- The handle tubes of a pool cleaner are its floats. This part seals one end of a tube for good and carries that end in the handle's arm.
- Datum: the tube's end face.
- Tube: PVC pipe, 50 mm outside, bored to 46.5 mm for 16 mm of depth.
- Arm socket: 52.8 mm bore, with room for 20 mm beyond the tube's end. Two opposite keys, 2.4 mm wide, reach in to a radius of 23.7 mm from 12 mm onward; they must stop the tube from turning.
- A collar with a 50.3 mm hole lies round the tube at the datum and must be able to hold this part in the socket.
- Loads: 100 N across the axis when the machine is lifted; water pressure at 4 m depth.
- 8,000 a year.

A leak here would sink the handle, so the joint should not depend on a rubber ring. The plug is moulded in PVC like the tube, and the two are joined with solvent cement.

The spigot is 15 mm long and tapers slightly from 46.4 mm, which leaves a thin film for the cement in the 46.5 mm bore. Its inner end is closed by a 3 mm wall. At 4 m the water presses on it with 0.04 MPa × 1,700 mm² = 68 N, and pushes the plug into the tube against its shoulder.

The nose outside is 52.4 mm across and 20 mm long, so it fills the socket with 0.4 mm of play. It is wider than the collar's hole, and that step holds the plug in the arm. A slot 2.8 mm wide and 8.3 mm deep across the nose takes the two keys. The tube has such a plug, socket and collar at each end, and the keys leave the two slots only 0.4 mm to be out of line. So both plugs are cemented in a jig whose keys stand in line and fill the slots, as keys of 2.4 mm would let them set the whole 0.4 mm out, and both collars go on the tube first, as they cannot pass a nose.

The plug is hollow from the outside, with walls of about 3 mm throughout, so it cools evenly.

The model, in CadQuery:

```python
"""Tube plug."""

import cadquery as cq

WALL = 3
DRAFT = 0.6
TUBE_SEAT_D, PLUG_L = 46.5, 15  # both ends of each tube are bored, as the pipe's own bore strays by a millimetre
NOSE_D = 52.4
NOSE_L = 20
NOSE_KEY_W, NOSE_KEY_L = 2.4, 8


def make_tube_plug():
    """Seals a handle tube; its nose is keyed in the arm's socket. z = 0 lies on the tube's end."""
    r, nose = TUBE_SEAT_D / 2 - 0.05, NOSE_D / 2
    plug = (
        cq.Workplane("XZ")
        .polyline([
            (0, -PLUG_L), (r - 0.8, -PLUG_L), (r - 0.15, 1 - PLUG_L), (r, 0), (nose, 0),
            (nose - 0.25, NOSE_L - 0.8), (nose - 1, NOSE_L), (nose - 2.8, NOSE_L),
            (nose - 3, 3), (r - 2.8, 3), (r - 3, WALL - PLUG_L), (0, WALL - PLUG_L),
        ])
        .close()
        .revolve(360, (0, 0), (0, 1))
    )
    # the inner corners at the shoulder and the floor
    plug = (
        plug.edges("%CIRCLE")
        .filter(lambda e: min(abs(e.Center().z - z) for z in (3, WALL - PLUG_L)) < 0.01)
        .fillet(1)
    )
    key_slot = (
        cq.Workplane("XY")
        .workplane(offset=NOSE_L - NOSE_KEY_L - 0.3)
        .rect(NOSE_D + 2, NOSE_KEY_W + 0.4)
        .extrude(NOSE_KEY_L + 0.3, taper=-DRAFT)
    )
    return plug.cut(key_slot)


result = make_tube_plug()
```
